The first gear of a small servo's reducer sits on the motor's shaft. Distances count from the motor's front face.

- Shaft: 1.5 mm, knurled, ending at 4.5; the motor's pilot reaches 1.2.
- It drives a 50-tooth wheel: module 0.3, 20 degrees, profile shift −0.4, tip 15.35 mm, centres 9 mm apart, teeth between 3.4 and 4.2.
- It turns inside a 4.4 mm bore that is closed at 4.8.
- Up to 20,100 rpm; 9 mN m at stall, with frequent reversals.
- Greased. It must stay on the shaft for life without glue.
- 60,000 a year.

Centres of 9 mm at module 0.3 make 60 teeth in all, so this gear has 10. The load is small: 9 mN m on a 1.5 mm pitch radius is 6 N before losses. Brass C360 carries that and cuts quickly, so it is turned and hobbed from bar with no heat treatment.

The profile shift is +0.4, which balances the wheel's −0.4 and removes nearly all undercut. It also raises the root to 2.49 mm, leaving 0.52 mm of brass round the bore. The tip is 3.75 mm, which clears the 4.4 mm bore by 0.3 mm all round.

The hole is 1.45 mm, so the knurl bites with 0.05 mm of interference; a 0.15 mm lead-in starts it straight. At 2 mm long the pinion covers the wheel's 0.8 mm face with room for float, and it ends flush with the shaft.

CAD program (FreeCAD, mm):

```python
"""Motor pinion. Its z = 0 is the end toward the motor, 2.5 from the motor's front face."""

import math

import FreeCAD as App
import Part
from FreeCAD import Vector

# Motor pinion gear
MODULE = 0.3
TEETH = 10
SHIFT = 0.4
TIP_D = 3.75
BACKLASH = 0.02
ANGLE = 20
BORE_LEAD = 0.15
MOTOR_PINION_L = 2
MOTOR_SHAFT_D = 1.5


def polar(r, angle):
    return Vector(r * math.cos(angle), r * math.sin(angle), 0)


def root_d():
    return MODULE * (TEETH - 2.5 + 2 * SHIFT)


def flank():
    """Radius and half angle of a tooth at its foot, and at the start, middle and end of its involute."""
    pressure = math.radians(ANGLE)
    base, foot, tip = MODULE * TEETH / 2 * math.cos(pressure), root_d() / 2, TIP_D / 2
    at_base = (math.pi / 2 + 2 * SHIFT * math.tan(pressure) - BACKLASH / MODULE) / TEETH + math.tan(pressure) - pressure
    rolls = [(r, math.acos(min(1, base / r))) for r in (base, (base + tip) / 2, tip)]
    return [(foot, at_base)] + [(r, at_base - math.tan(roll) + roll) for r, roll in rolls]


def teeth():
    """A gear's outline, with a tooth on +x."""
    side, pitch = flank(), 2 * math.pi / TEETH
    (foot, foot_half), tip = side[0], side[-1][0]
    rise, fall = ([polar(r, way * half) for r, half in side] for way in (-1, 1))
    tooth = [
        Part.LineSegment(rise[0], rise[1]).toShape(),
        Part.Arc(rise[1], rise[2], rise[3]).toShape(),
        Part.Arc(rise[3], Vector(tip, 0, 0), fall[3]).toShape(),
        Part.Arc(fall[3], fall[2], fall[1]).toShape(),
        Part.LineSegment(fall[1], fall[0]).toShape(),
        Part.Arc(fall[0], polar(foot, pitch / 2), polar(foot, pitch - foot_half)).toShape(),
    ]
    edges = [edge.rotated(Vector(0, 0, 0), Vector(0, 0, 1), 360 * k / TEETH) for k in range(TEETH) for edge in tooth]
    return Part.Face(Part.Wire(edges))


def half_section(*points):
    """Section of a turned piece, from (diameter, z) points."""
    # On +y, so that the seam of the turned faces falls between two teeth
    corners = [Vector(0, d / 2, z) for d, z in points]
    return Part.Face(Part.makePolygon(corners + corners[:1]))


def pinion_section(length, bore):
    """Turned outline of a pinion. At z = 0 its bore has a lead-in."""
    lead = MODULE / 2
    return [(bore, BORE_LEAD), (bore + 2 * BORE_LEAD, 0), (TIP_D, 0), (TIP_D, length - lead), (TIP_D - 2 * lead, length), (bore, length)]


section = pinion_section(MOTOR_PINION_L, MOTOR_SHAFT_D - 0.05)

piece = teeth().extrude(Vector(0, 0, MOTOR_PINION_L))
turned = half_section(*section).revolve(Vector(0, 0, 0), Vector(0, 0, 1), 360)

result = piece.common(turned).removeSplitter()
Part.show(result)
```
